A small robot's two shoulder drives and its neck drive have to be tied to the torso's frame by one piece, 150 a year. Datum is the shoulders' common axis, at the robot's middle. The shoulder drives' front flanks lie 22 mm ahead, with M2.5 threads 57 mm to each side and 13.5 mm above and below. Two frame posts, each 5 mm thick, stand 40.5 mm to each side; their rear edges are 26 mm ahead and have M3 threads at heights of 27 and 34.5 mm. The neck drive's front flank is 25.5 mm ahead, its M2 threads at ±10 mm and at heights of 70 and 80 mm. The neck pushes with up to 2 Nm.

Between the shoulder drives and the posts there are exactly 4 mm, so the lower part is a 4 mm plate that fills this gap and touches both. The neck drive's flank lies 3.5 mm further forward. A tongue therefore rises from the middle and steps ahead: 7.5 mm thick at the step, then 4 mm again in front of the neck drive.

Milling both sides of one 7075 plate gives this step with flat, parallel seats. The tongue is 28 mm wide, which takes the neck's screws at ±10 mm. At 2 Nm its thin part sees about 27 MPa.

The plate is 124 mm wide at the shoulders and tapers to 90 mm above the posts' screws. These go in from behind. A window of 60 × 22 mm between the shoulders takes out about 14 g.

CAD program (CadQuery, mm):

```python
"""Neck plate."""

import cadquery as cq

SHOULDER_Z = 166
NECK_X, NECK_Z = 8, 283.5

ARM_HALF = 44 / 2  # half the width across the flats
ARM_ACROSS, ARM_ALONG = 13.5, 8  # flank holes from the middle
NECK_HALF = 35 / 2
NECK_FACE = 21  # centre to output face
NECK_ACROSS, NECK_ALONG = 10, 5
SADDLE_WEB = 4
SHOULDER_PITCH_Y = 49
PLATE = 5
SIDE_Y = 38
GIRDLE_TOP = 205

NECK_YAW_Z = NECK_Z - NECK_HALF - SADDLE_WEB - NECK_FACE
GRIP = 4
POST_X = ARM_HALF + GRIP
CLEARANCE = {2: 2.4, 2.5: 2.9, 3: 3.4}
SINK = 2.24  # countersink over screw diameter


def make_neck_plate():
    """Ties the fronts of the shoulder modules to the side plates' posts and carries the neck's yaw module.
    Here x runs forward and z up from the hip axis, which lies 166 below the shoulders' axis."""
    pad, low, high = NECK_X + NECK_HALF, SHOULDER_Z - 19, SHOULDER_Z + 19
    front = pad + GRIP
    half = [(62, low), (62, high), (45, GIRDLE_TOP), (14, GIRDLE_TOP), (14, NECK_YAW_Z + 9)]
    plate = (
        cq.Workplane("YZ", origin=(ARM_HALF, 0, 0))
        .polyline(half + [(-y, z) for y, z in reversed(half)])
        .close()
        .extrude(front - ARM_HALF)
    )
    plate = plate.edges("|X").filter(lambda e: abs(e.Center().y) > 40).fillet(4)
    plate = (
        plate.edges("|X")
        .filter(lambda e: abs(e.Center().y) < 15 and e.Center().z < GIRDLE_TOP + 1)
        .fillet(8)
    )
    plate = plate.edges("|X and >Z").fillet(3)

    # Seat of the yaw module, behind the tongue
    seat = cq.Workplane("XY", origin=(ARM_HALF, 0, GIRDLE_TOP + 14)).box(
        pad - ARM_HALF, 140, NECK_Z - GIRDLE_TOP - 14, centered=(False, True, False)
    )
    plate = plate.cut(seat)

    # Front face, thinned around the thick tongue
    tongue = (
        cq.Workplane("XY", origin=(POST_X, 0, GIRDLE_TOP - 12))
        .box(40 - POST_X, 48, NECK_Z + 10 - (GIRDLE_TOP - 12), centered=(False, True, False))
        .edges("|X and <Z")
        .fillet(6)
    )
    relief = (
        cq.Workplane("XY", origin=(POST_X, 0, low))
        .box(40 - POST_X, 140, NECK_Z - low, centered=(False, True, False))
        .cut(tongue)
    )
    plate = plate.cut(relief)

    # Window between the shoulders
    window = (
        cq.Workplane("XY", origin=(ARM_HALF, 0, low + 10))
        .box(GRIP, 60, high - 6 - (low + 10), centered=(False, True, False))
        .edges("|X")
        .fillet(8)
    )
    plate = plate.cut(window)

    # Screws into the shoulder modules, the posts and the yaw module
    return (
        plate.copyWorkplane(cq.Workplane("YZ", origin=(POST_X, 0, SHOULDER_Z)))
        .rarray(2 * (SHOULDER_PITCH_Y + ARM_ALONG), 2 * ARM_ACROSS, 2, 2)
        .cskHole(CLEARANCE[2.5], SINK * 2.5, 90)
        .copyWorkplane(cq.Workplane("YZ", origin=(POST_X, 0, 0)))
        .pushPoints([(y, z) for y in (SIDE_Y + PLATE / 2, -SIDE_Y - PLATE / 2) for z in (GIRDLE_TOP - 12, GIRDLE_TOP - 4.5)])
        .hole(CLEARANCE[3])
        .copyWorkplane(cq.Workplane("YZ", origin=(front, 0, NECK_YAW_Z)))
        .rarray(2 * NECK_ACROSS, 2 * NECK_ALONG, 2, 2)
        .cskHole(CLEARANCE[2], SINK * 2, 90)
    )


result = make_neck_plate()
```
